Body of an optical encoder that sits on the back of a servo motor. Stations run rearward along the shaft; the motor's rear face is at 115.

- Foot: centred in an 80 H7 ring 3 mm high; two M3 screws at radius 35.8, at 45° and 225°, heads 5.5 mm. The encoder must turn 45° each way before it is locked.
- Two bearings 8 × 16 × 5, at stations 125 to 130 and 134 to 139, glued in. A shaft head 13 mm across turns in front of them, up to station 124.4.
- Detector board: lies flat at station 139; two M2 screws at x = -21, y = ±9.5; a row of solder points 10 mm long at x = -25.5 stands out below it.
- Three M2.5 posts at radius 26, at 0°, 120° and 240°, with 6 mm studs.
- A dust ring 60.2 mm inside slips over the top.
- 90 °C; 20,000 a year.

The detector board must stay true to the bearings, so both sit in one stiff body. A bell die-cast in A380 gives the shape; turning gives the fits.

The foot is 79.96 mm across and 3 mm thick. Two curved slots, 3.4 mm wide, allow the 45° each way. The bell above is about 64 mm across at the foot, which keeps its wall clear of the screw heads through the whole swing. Its wall is close to 3 mm.

Both bearings share one bore of 16.03 mm, turned in one pass, so they lie in line, and the 0.03 mm leaves room for the glue. A lip of 14 mm bore stops the first bearing and clears the shaft's head by 0.5 mm.

The deck is faced at station 139, flush with the upper bearing, and the board lies on it. A cast pocket 1.2 mm deep clears the solder. Bosses under the 3.5 mm deck lengthen the threads for posts and screws. A step 60 mm across and 1 mm high centres the dust ring.

The model, in CadQuery:

```python
"""Encoder housing."""

import math
import cadquery as cq

CLEAR = {2: 2.2, 2.5: 2.7, 3: 3.4, 4: 4.5, 5: 5.5, 6: 6.6}  # clearance holes
STOCK = 0.8
CHAMFER = 0.5
SPIGOT_PLAY = 0.04
REAR_END = 115
REGISTER_IN_D = 80
POLES = 8
LUG_ANGLE = 45
FOOT_T, FOOT_SCREW_R, FOOT_SWING = 3, 35.8, 360 // POLES  # each way, so that the slots span a whole pair of poles
ENCODER_BEARING, ENCODER_BEARING_Z, ENCODER_BOSS_Z, ENCODER_LIP_D = (8, 16, 5), 125, 123.5, 14
SPACER_Z = ENCODER_BEARING_Z + ENCODER_BEARING[2]
SPACER_L = 4
BELL_R, DECK_Z, DECK_T, STEP_D, STEP_H = 31.5, SPACER_Z + SPACER_L + ENCODER_BEARING[2], 3.5, 60, 1
POST_R = 26
POST_STUD = 6
DETECTOR_SCREWS = [(-21, -9.5), (-21, 9.5)]
STRIP_X = -25.5


def polar(radius, angle):
    return radius * math.cos(math.radians(angle)), radius * math.sin(math.radians(angle))


def circle_of(radius, count, start=0):
    return [polar(radius, start + k * 360 / count) for k in range(count)]


def lean(depth, angle):
    return depth * math.tan(math.radians(angle))


def station(z):
    return cq.Workplane("XY", origin=(0, 0, z))


def turned(points):
    """A solid of revolution about the z axis, from (radius, station) corners."""
    return cq.Workplane("XZ").polyline(points).close().revolve(360, (0, 0, 0), (0, 1, 0))


def peg(diameter, z0, z1, draft):
    """A drafted boss or core pin, of that diameter at its tip z1."""
    return turned([(0, z0), (diameter / 2 + lean(abs(z1 - z0), draft), z0), (diameter / 2, z1), (0, z1)])


def arc_slot(plane, radius, start, end, width):
    """The outline of a slot along an arc about the axis, with round ends."""
    inner, outer, middle = radius - width / 2, radius + width / 2, (start + end) / 2
    return (
        plane.moveTo(*polar(outer, start))
        .threePointArc(polar(outer, middle), polar(outer, end))
        .tangentArcPoint(polar(inner, end), relative=False)
        .threePointArc(polar(inner, middle), polar(inner, start))
        .tangentArcPoint(polar(outer, start), relative=False)
        .close()
    )


POSTS = circle_of(POST_R, 3)
FOOT_R, FOOT_END, ENCODER_SEAT_R = (REGISTER_IN_D - SPIGOT_PLAY) / 2, REAR_END + FOOT_T, ENCODER_BEARING[1] / 2 + 0.015
FOOT_FACES = [(FOOT_R - CHAMFER, REAR_END), (FOOT_R, REAR_END + CHAMFER), (FOOT_R, FOOT_END)]
DECK_FACES = [(STEP_D / 2 - 0.3, DECK_Z), (STEP_D / 2, DECK_Z - 0.3), (STEP_D / 2, DECK_Z - STEP_H), (BELL_R + 1, DECK_Z - STEP_H)]
ENCODER_SEAT = [(ENCODER_SEAT_R + CHAMFER, DECK_Z), (ENCODER_SEAT_R, DECK_Z - CHAMFER), (ENCODER_SEAT_R, ENCODER_BEARING_Z),
                (ENCODER_LIP_D / 2, ENCODER_BEARING_Z), (ENCODER_LIP_D / 2, ENCODER_BOSS_Z)]


def encoder_housing_casting():
    s, mouth, top, under = STOCK, REAR_END - STOCK, DECK_Z + STOCK, DECK_Z - DECK_T
    casting = turned([
        (BELL_R - 2.2, mouth), (FOOT_R + s, mouth), (FOOT_R + s - 0.2, FOOT_END), (BELL_R + 0.6, FOOT_END), (BELL_R, top), (ENCODER_SEAT_R - 0.4, top),
        (ENCODER_SEAT_R - 1.1, ENCODER_BEARING_Z + s), (ENCODER_LIP_D / 2 - s, ENCODER_BEARING_Z + s), (ENCODER_LIP_D / 2 - s - 0.3, ENCODER_BOSS_Z),
        (ENCODER_SEAT_R + 3, ENCODER_BOSS_Z), (ENCODER_SEAT_R + 3.6, under), (BELL_R - 3, under)])
    casting = casting.edges("%CIRCLE").filter(lambda e: abs(e.radius() - (BELL_R + 0.6)) < 0.01).fillet(0.8)
    casting = casting.edges("%CIRCLE").filter(lambda e: abs(e.Center().z - under) < 0.01).fillet(1.5)
    for x, y in POSTS:
        casting = casting.union(peg(6, under + 1, DECK_Z - POST_STUD - 0.5, 5).translate((x, y, 0)))
    for x, y in DETECTOR_SCREWS:
        casting = casting.union(peg(5, under + 1, under - 1.5, 5).translate((x, y, 0)))
    relief = (  # clears the solder under the detector board
        station(top)
        .center(STRIP_X + 1, 0)
        .placeSketch(cq.Sketch().rect(7, 13).vertices().fillet(2))
        .extrude(-s - 1.2, taper=8)
        .faces("<Z")
        .edges()
        .fillet(0.6)
    )
    return casting.cut(relief)


housing = (
    encoder_housing_casting()
    .cut(station(REAR_END).circle(FOOT_R + 2).extrude(-2 * STOCK))
    .cut(turned([*FOOT_FACES, (FOOT_R + 2, FOOT_END), (FOOT_R + 2, REAR_END)]))
    .cut(turned([(0, ENCODER_BOSS_Z), *ENCODER_SEAT[::-1], *DECK_FACES, (BELL_R + 1, DECK_Z + 2), (0, DECK_Z + 2)]))
)
for lug in (LUG_ANGLE, LUG_ANGLE + 180):  # slots, to turn the encoder to the rotor's poles
    slot = arc_slot(station(REAR_END), FOOT_SCREW_R, lug - FOOT_SWING, lug + FOOT_SWING, CLEAR[3])
    housing = housing.cut(slot.extrude(FOOT_T + 0.5))
for places, size in ((POSTS, 2.5), (DETECTOR_SCREWS, 2)):
    housing = housing.copyWorkplane(station(DECK_Z)).pushPoints(places).hole(size, POST_STUD + 1)

result = housing
```
